The operator of an evaporation source sets its power with a knob, and needs a scale round it to repeat a setting to within 5% of full travel. Design that scale.

It lies on a flat, painted steel panel, centred on a 10 mm spindle that turns through 300°. At zero the line on the knob points at the operator, and it turns clockwise from there. The unused 60° should face the operator. The knob is 74 mm across, and its underside runs 2.5 mm above the panel. Four screw heads stand on the panel round it, the nearest metal being 98 mm from the spindle's axis; they must stay accessible.

It is read from standing height, and wiped with alcohol now and then. Nothing loads it. One per machine, at 30 machines a year.

Steps of 5% over 300° mean 21 marks, 15° apart. They have to lie outside the 74 mm knob and far enough apart to read while standing. On a disc of 130 mm they end at a radius of 62 mm, where neighbours are 62 × π/12 = 16 mm apart.

Long and short marks alternate, 12 and 6 mm, so that every 10% stands out. Even the long ones start 13 mm outside the knob's rim. The 60° without marks faces the operator. So does the knob's line at zero, however: it starts 30° before the first mark, so the first 10% of travel has no marks, and every later setting reads 10% of travel too low. The knob's designer is therefore asked to cut the line 30° further clockwise, so that at zero it points 30° to the operator's left, at the first mark, and at full travel at the last. The scale is drawn for that line, and reads true only with it.

The disc is 1.5 mm aluminium sheet, which leaves 1 mm under the knob. One laser set-up engraves the marks, 0.6 mm wide and 0.3 mm deep, and cuts the outline. Cut into the metal, they outlast wiping with alcohol.

A 12 mm hole clears the spindle by 1 mm all round. The disc is glued down, as nothing pulls on it, and stays well inside the four screw heads.

The part in FreeCAD (millimetres):

```python
"""Power dial."""

import FreeCAD as App
import Part
from FreeCAD import Vector

DIAL_D = 130
DIAL_T = 1.5
POWER_TURN = 300
DIAL_TICKS, DIAL_RIM, TICK_L = 21, 3, (12, 6)


def ring(outer, inner, zs):
    base, height = Vector(0, 0, zs[0]), zs[1] - zs[0]
    return Part.makeCylinder(outer / 2, height, base).cut(Part.makeCylinder(inner / 2, height, base))


def dial_ticks():
    """Bearing and length of each tick, long and short in turn."""
    return [(180 + POWER_TURN * (k / (DIAL_TICKS - 1) - 0.5), TICK_L[k % 2]) for k in range(DIAL_TICKS)]


part = ring(DIAL_D, 12, (0, DIAL_T))
ticks = []
for angle, length in dial_ticks():
    tick = Part.makeBox(length, 0.6, 0.6, Vector(DIAL_D / 2 - DIAL_RIM - length, -0.3, DIAL_T - 0.3))
    ticks.append(tick.rotated(Vector(0, 0, 0), Vector(0, 0, 1), angle))

result = part.cut(ticks)
Part.show(result)
```
